We need the front cover of a cabinet filter fan. It lets in 250 m³/h, sheds splashes, presses the filter mat in place and comes off for mat changes with a screwdriver, at 60 N or less. It must not fit upside down.

Datum: z = 0 is the cover's outer face, z runs into the cabinet, y is up, and the centre is the origin.

The frame's collar is 245.6 mm square and its front lies at z = 2. The panel is at z = 5.5. Inside, the frame's top and bottom walls stand at y = ±109.2. Each has two notches at x = ±45, 14 mm wide, from z = 6.8 to 10.8, reaching y = ±110. In front of each notch a ramp is cut into the wall: at z = 2 it is 20 mm wide and reaches y = ±111.5, and it runs out at z = 6. The lower ramps lead the water forward. A rib on the frame's floor at x = 0 starts at z = 2, where it is 2.1 wide and reaches up to y = -107.5. The mat's front must be held at z = 11.

The outside may be 275 mm square. Water from the frame's floor has to get out at the bottom. Volume: 30,000 a year.

Fifteen slats at 45° rise inward, so splashes run back out. Their inner edges at z = 11 press the mat. At a pitch of 13.7 mm they leave passages 8.3 mm wide, which take 250 m³/h at about 2.7 m/s. The slats cover all but 0.7 mm of each pitch. That sliver gives the two mould halves 3.6° of draft where they meet, so the slats are moulded without slides.

The material is PC-ABS V0, because the latches must spring. Each barb sits on a bar 36 mm long between two posts and stands 1 mm proud. Its back slopes at 51°, so a pull bends the bar inward. At an estimated 11.5 N/mm per bar, one edge lets go at about 42 N, to be tested.

Two 16 mm slots in the lower rim take the screwdriver and drain the frame. The rim clears the collar by 0.35 mm a side. A fin at the top centre reaches z = 10; upside down it hits the frame's rib 8 mm early.

The part in CadQuery (millimetres):

```python
"""Grille."""

import cadquery as cq

WALL, DRAFT = 2, 1  # mouldings
FACE, RIM_DEPTH = 250, 4.3
WINDOW, WINDOW_CORNER = 213, 10
SLATS, SLAT_PITCH, SLAT_DEPTH = 15, 13.7, 11
PRY_SLOT = 16
LATCH_X, LATCH_Y, LATCH_SPAN, LATCH_POST, LATCH_END = 45, 108.9, 36, 5, 10.5  # four spring bars in front of the mat
LATCH_SLOT, BARB, BARB_WIDTH, BARB_Z, BARB_BACK = 1.7, 1, 12, 6.6, 0.8
LATCHES = (-LATCH_X, LATCH_X)
COLLAR = 245.6
MAT_Z = 10


def rearward(z):
    return cq.Workplane("XY", origin=(0, 0, z))


def forward(z):
    """A workplane that extrudes against the air flow."""
    return cq.Workplane(cq.Plane(origin=(0, 0, z), xDir=(-1, 0, 0), normal=(0, 0, -1)))


def across(width, *outlines, y=0):
    """Side-view outlines, extruded over a width centred on the YZ plane."""
    profile = cq.Workplane("YZ", origin=(-width / 2, y, 0))
    for points in outlines:
        profile = profile.polyline(points).close()
    return profile.extrude(width)


def rounded_square(size, radius):
    return cq.Sketch().rect(size, size).vertices().fillet(radius)


def window_prism(plane, size):
    """The window's outline with its cut corners, drafted over the depth of the slats."""
    outline = cq.Sketch().rect(size, size).vertices().chamfer(WINDOW_CORNER)
    return plane.placeSketch(outline).extrude(SLAT_DEPTH, taper=DRAFT)


def louvre_slots():
    """The room above each 45 degree slat, open to the face, and the room under it, open to the mat."""
    edges = [-WINDOW / 2 + i * SLAT_PITCH for i in range(SLATS + 1)]
    gap, notch = SLAT_PITCH - WALL, (WINDOW / 2 - edges[-1]) / 2
    above = (
        across(
            FACE,
            *[[(y, 0), (y + gap, 0), (y + SLAT_DEPTH, SLAT_DEPTH)] for y in edges[:-1]],
            [(edges[-1], 0), (WINDOW / 2, 0), (edges[-1] + notch, notch)],
        )
        .intersect(window_prism(rearward(0), WINDOW))
        # the middle rib ties the slats' inner edges
        .cut(rearward(SLAT_DEPTH).box(WALL - 0.5, FACE, 2 * WALL))
    )
    under = (
        across(
            FACE,
            *[
                [(y + gap, 0), (y + gap + SLAT_DEPTH, SLAT_DEPTH), (y + SLAT_DEPTH, SLAT_DEPTH)]
                for y in edges[:-1]
            ],
        )
        .intersect(window_prism(forward(SLAT_DEPTH), WINDOW + 0.5))
        # and carries each on a gusset
        .cut(rearward(0).rect(WALL, FACE).extrude(SLAT_DEPTH, taper=DRAFT))
    )
    return above, under


def pry_slots():
    """Two release points for a screwdriver in the lower rim; they also drain the frame."""
    outline = (
        cq.Sketch()
        .push([(x, -FACE / 2) for x in LATCHES])
        .rect(PRY_SLOT, FACE - 2 * (LATCH_Y + BARB))
        .reset()
        .vertices()
        .fillet(1)
    )
    return forward(RIM_DEPTH).placeSketch(outline).extrude(RIM_DEPTH - 1.2, taper=3)


def latch_slot():
    """Frees a spring bar between its two posts."""
    return (
        cq.Workplane("XY", origin=(0, LATCH_Y, RIM_DEPTH))
        .box(LATCH_SPAN, 2 * WALL, LATCH_SLOT, centered=(True, True, False))
    )


edge = WINDOW / 2 + WALL
louvre = across(
    FACE,
    [(-edge, 0), (edge, 0), (edge, 0.5), (edge + 0.5 - SLAT_DEPTH, SLAT_DEPTH), (SLAT_DEPTH - edge, SLAT_DEPTH)],
).intersect(window_prism(rearward(0), 2 * edge))

crest = BARB_Z + BARB_BACK
barb = across(
    BARB_WIDTH,
    [(-0.6, BARB_Z), (0, BARB_Z), (BARB, crest), (BARB - 0.05, crest + 0.5), (-0.6, LATCH_END)],
    [(0, WALL), (BARB, WALL), (BARB, RIM_DEPTH), (0, RIM_DEPTH)],  # a sill fills the undercut up to the rim's height
    y=LATCH_Y,
)
latch = (
    across(
        2 * LATCH_SPAN,
        [(-1.8, WALL), (0, WALL), (0, crest), (-0.6, LATCH_END), (-1.6, LATCH_END)],
        y=LATCH_Y,
    )
    .intersect(rearward(WALL).rect(LATCH_SPAN + 2 * LATCH_POST, FACE).extrude(LATCH_END, taper=DRAFT))
    .union(barb)
    .cut(latch_slot())
)

grille = (
    forward(RIM_DEPTH)
    .placeSketch(rounded_square(FACE, 3.5))
    .extrude(RIM_DEPTH, taper=DRAFT)
    .faces("<Z")
    .edges()
    .fillet(1.5)
)
# the rim goes round the frame's collar
grille = grille.cut(
    forward(RIM_DEPTH).placeSketch(rounded_square(COLLAR + 0.7, 1.7)).extrude(RIM_DEPTH - WALL, taper=DRAFT)
)
grille = grille.union(louvre)
for slots in (*louvre_slots(), pry_slots()):
    grille = grille.cut(slots)
for angle in (0, 180):
    for x in LATCHES:
        grille = grille.union(latch.translate((x, 0, 0)).rotate((0, 0, 0), (0, 0, 1), angle))
# upside down, this fin stops on the frame's rib
grille = grille.union(
    across(
        2 * 0.7,
        [(edge - WALL, WALL), (LATCH_Y, WALL), (LATCH_Y - 0.15, MAT_Z), (edge - MAT_Z, MAT_Z)],
    )
)

result = grille
```
